A 20 kg X-ray generator lies in a hinged clamp on a crawler's mast. This is the fixed lower half. The datum is the generator's axis; the piece is centred on the mast, in mm.

- Generator: a smooth barrel 120 across, on a 2 mm rubber strip 62 wide that is squeezed slightly.
- Saddle plate: its top is 69 below the axis and reaches 25 ahead of the centre and 25 behind it, with M6 threads 13 ahead and 13 behind. They can be reached only from above.
- The lid's faces stop 1.5 above the axis; leave the same gap below.
- Hinge leaf on the right: flat seat 73 from the axis, M4 screws 16 below it and 20 to each side of the centre.
- Closing screw on the left: M8, coming down 85 from the axis.
- The generator's centre of mass lies 45 ahead; allow for 2 g.
- Outdoors, -40 to +40 °C. 20 a year.

Half ring, foot, hinge seat and screw lug all refer to one axis, so they are milled from one block of 6061, 64 mm long. That just covers the rubber strip.

The bore's radius is 61.8 mm. With 2 mm of rubber that leaves 59.8 mm for a 60 mm barrel, a squeeze of 0.2 mm.

Below, the ring is cut flat at 69 mm, giving a foot 33 by 64 mm and 7.2 mm of metal. The two M6 screws go in from the bore with countersunk heads, beneath the rubber. At 2 g the generator's 392 N act 20 mm ahead of the saddle plate's front edge. That pulls the rear screw with 392 × 20 / 38 = 206 N.

The right side is built out to a flat pad, which gives the M4 threads 8 mm. On the left a lug takes the M8 thread over 15.5 mm, with an 8.5 mm fillet into the ring.

The part in CadQuery (millimetres):

```python
"""Lower clamp. The origin lies on the generator's axis, at the mast's centre; x points left, y up and z ahead."""

from math import acos, atan2, cos, degrees, hypot, radians, sin, sqrt, tan
import cadquery as cq

COLLAR_Z = (313, 358)
SADDLE_T = 8
BEAM_Z = 435
CLAMP_W, CLAMP_R, CLAMP_BORE_R, CLAMP_GAP = 64, 71, 61.8, 1.5
CLAMP_FOOT = BEAM_Z - COLLAR_Z[1] - SADDLE_T
CLAMP_SCREWS = (-13, 13)
HINGE_Y = 73
HINGE_PAD = 26
HINGE_SCREWS = (-20, 20)
HINGE_SCREW_Z = 16
LUG_Y = 96
LUG_H = 17
LUG_CORNER_R, LUG_ROOT_R = 3, 8.5
T_SCREW_Y = 85
PITCH = {3: 0.5, 4: 0.7, 5: 0.8, 6: 1, 8: 1.25, 10: 1.5, 12: 1.75}
CLEAR = {3: 3.4, 4: 4.5, 5: 5.5, 6: 6.6, 8: 9, 10: 11, 12: 13.5}
CSK = 2.24  # head of ISO 10642, in diameters


def polar(r, angle):
    return (r * cos(radians(angle)), r * sin(radians(angle)))


def tap_drill(d):
    return round(d - PITCH[d] + 0.01, 1)


def pilot_depth(d, depth):
    return depth + 3 * PITCH[d]


def tapped(d, depth, point):
    """A blind tapped hole along x from the point, with the drilled hole under it."""
    r, floor = tap_drill(d) / 2, pilot_depth(d, depth)
    return (
        cq.Workplane("XY", origin=point)
        .polyline([(-1, 0), (-1, d / 2), (depth, d / 2), (depth, r), (floor, r), (floor + r / tan(radians(59)), 0)])
        .close()
        .revolve(360, (0, 0), (1, 0))
    )


def clamp_section():
    """A half ring below the axis, with the hinge's pad on the right and the screw's lug on the left."""
    touch = degrees(atan2(HINGE_PAD, -HINGE_Y) - acos(CLAMP_R / hypot(HINGE_Y, HINGE_PAD)))
    foot_x = sqrt(CLAMP_R**2 - CLAMP_FOOT**2)
    bore_x = sqrt(CLAMP_BORE_R**2 - CLAMP_GAP**2)
    # centre of the fillet between ring and lug
    root_y = -LUG_H - LUG_ROOT_R
    root_x = sqrt((CLAMP_R + LUG_ROOT_R) ** 2 - root_y**2)
    return (
        cq.Workplane("XY")
        .moveTo(-HINGE_Y, -CLAMP_GAP)
        .lineTo(-HINGE_Y, -HINGE_PAD)
        .lineTo(*polar(CLAMP_R, -touch))
        .tangentArcPoint((-foot_x, -CLAMP_FOOT), relative=False)
        .lineTo(foot_x, -CLAMP_FOOT)
        .threePointArc(polar(CLAMP_R, -45), polar(CLAMP_R, degrees(atan2(root_y, root_x))))
        .tangentArcPoint((root_x, -LUG_H), relative=False)
        .lineTo(LUG_Y - LUG_CORNER_R, -LUG_H)
        .tangentArcPoint((LUG_Y, -LUG_H + LUG_CORNER_R), relative=False)
        .lineTo(LUG_Y, -CLAMP_GAP)
        .lineTo(bore_x, -CLAMP_GAP)
        .threePointArc((0, -CLAMP_BORE_R), (-bore_x, -CLAMP_GAP))
        .close()
    )


HINGE_TAP = 8

half = clamp_section().extrude(CLAMP_W / 2, both=True)
for z in HINGE_SCREWS:
    half = half.cut(tapped(4, HINGE_TAP, (-HINGE_Y, -HINGE_SCREW_Z, z)))

half = (
    half.copyWorkplane(cq.Workplane("XZ", origin=(0, -LUG_H, 0)))
    .pushPoints([(T_SCREW_Y, 0)])
    .hole(8)
)

# the countersinks start 1 mm inside the bore, to clear its curve
half = (
    half.copyWorkplane(cq.Workplane("ZX", origin=(0, 1 - CLAMP_BORE_R, 0)))
    .pushPoints([(z, 0) for z in CLAMP_SCREWS])
    .cskHole(CLEAR[6], CSK * 6 + 2, 90)
)

result = half
```
